Gloved fingers turn this part by 90° to open a drone's battery hatch, in rain and down to -15 °C. It passes through a 6.3 mm hole in the hatch and sits on an O-ring of 6 × 2 mm, to be squeezed to 1.55 mm on the hatch's outer face. The cam that it drives is 2 mm thick and has a 6.2 mm hole with a flat 2.5 mm from the axis; the cam's upper face lies 15.5 mm below the hatch's outer face, and an M3 screw with a 7 mm washer holds it from below. Volume is 100 a year.

Most of the knob is round, so it is turned from 6061-T6 and then milled for its grip and flat. Aluminium doesn't rust in the hatch.

Gloves need something to pinch: a wing 24 mm long, 5 mm thick and 8 mm high. It stands on a base 2 mm thick and 12 mm wide, which covers the O-ring's 10 mm. The ring seals the 6 mm stem and gives the friction that keeps the knob where it is left.

The stem is 1.55 + 15.5 + 2 = 19.05 mm long, so that its end lies level with the cam's lower face. The washer seats on that end and carries the cam, and so the stem's length sets the ring's squeeze. A flat 2.4 mm from the axis drives the cam. The flat is 2.1 mm long, 0.1 mm more than the cam is thick, and leaves the cam that much play under the flat's shoulder. With a stem of 18.95 mm and a flat of 1.9 mm, the washer would clamp the cam against the shoulder and not the stem's end. That fails: the shoulder exists only over the flat, where it laps the cam by 3 - 2.5 = 0.5 mm, or 1.1 mm². At 0.6 N·m the screw pulls with about 1 kN and would tip the cam until the washer met the stem's far edge; the half left on the shoulder would press with 450 MPa, and 6061-T6 yields at about 275 MPa. On the stem's end the whole 1 kN bears on about 14 mm², with 70 MPa. The M3 thread is 6.5 mm deep.

The model, in CadQuery:

```python
"""Latch knob. Z points out of the hatch and starts at the underside of the knob's base, 1.55 mm above the hatch's outer face."""

from math import radians, tan
import cadquery as cq

PITCH = {3: 0.5, 4: 0.7, 5: 0.8, 6: 1}
LATCH_PAD_Z = 6.5
LATCH_STEM = 6
LATCH_FLAT = 2.4
SEAL_GAP = 1.55
KNOB_WING, KNOB_DISC, KNOB_THREAD = (24, 5, 8), (12, 2), 6.5
CAM_T = 2
KEEPER_DROP = 9


def blind_thread(d, depth):
    """Section of a tapped hole that goes down from z = 0, with its deeper core hole and drill point."""
    core, deep = (d - PITCH[d]) / 2, depth + 2.5 * PITCH[d]
    return [(0, 0), (d / 2, 0), (d / 2, -depth), (core, -depth), (core, -deep), (0, -deep - core * tan(radians(20)))]


def tapped_hole(d, depth):
    return cq.Workplane("XZ").polyline(blind_thread(d, depth)).close().revolve(360, (0, 0), (0, 1))


def sides(width, z, height):
    """The two blocks that trim the knob to a width along x."""
    x = (width + KNOB_WING[0]) / 2
    return (
        cq.Workplane("XY", origin=(0, 0, z))
        .pushPoints([(-x, 0), (x, 0)])
        .rect(KNOB_WING[0], 2 * KNOB_WING[0])
        .extrude(height)
    )


KNOB_STEM_L = LATCH_PAD_Z + SEAL_GAP + KEEPER_DROP + CAM_T  # the washer seats on the stem's end, level with the cam's lower face
KNOB_TOP = KNOB_DISC[1] + KNOB_WING[2]
KNOB_PROFILE = [(LATCH_STEM / 2 - 0.3, -KNOB_STEM_L), (LATCH_STEM / 2, 0.3 - KNOB_STEM_L), (LATCH_STEM / 2, 0), (KNOB_DISC[0] / 2, 0),
                (KNOB_WING[0] / 2, KNOB_DISC[1] / 2), (KNOB_WING[0] / 2, KNOB_TOP)]

# drives the cam, and leaves it 0.1 of play
flat = (
    cq.Workplane("XY", origin=(LATCH_FLAT, 0, -KNOB_STEM_L))
    .box(2, LATCH_STEM, CAM_T + 0.1, centered=(False, True, False))
)
thread = tapped_hole(3, KNOB_THREAD).rotate((0, 0, 0), (1, 0, 0), 180).translate((0, 0, -KNOB_STEM_L))

knob = (
    cq.Workplane("XZ")
    .polyline([(0, -KNOB_STEM_L), *KNOB_PROFILE, (0, KNOB_TOP)])
    .close()
    .revolve(360, (0, 0), (0, 1))
    .cut(sides(KNOB_WING[1], KNOB_DISC[1], KNOB_WING[2]))
    .cut(sides(KNOB_DISC[0], 0, KNOB_TOP))
    .cut(flat)
    .cut(thread)
)

result = knob
```
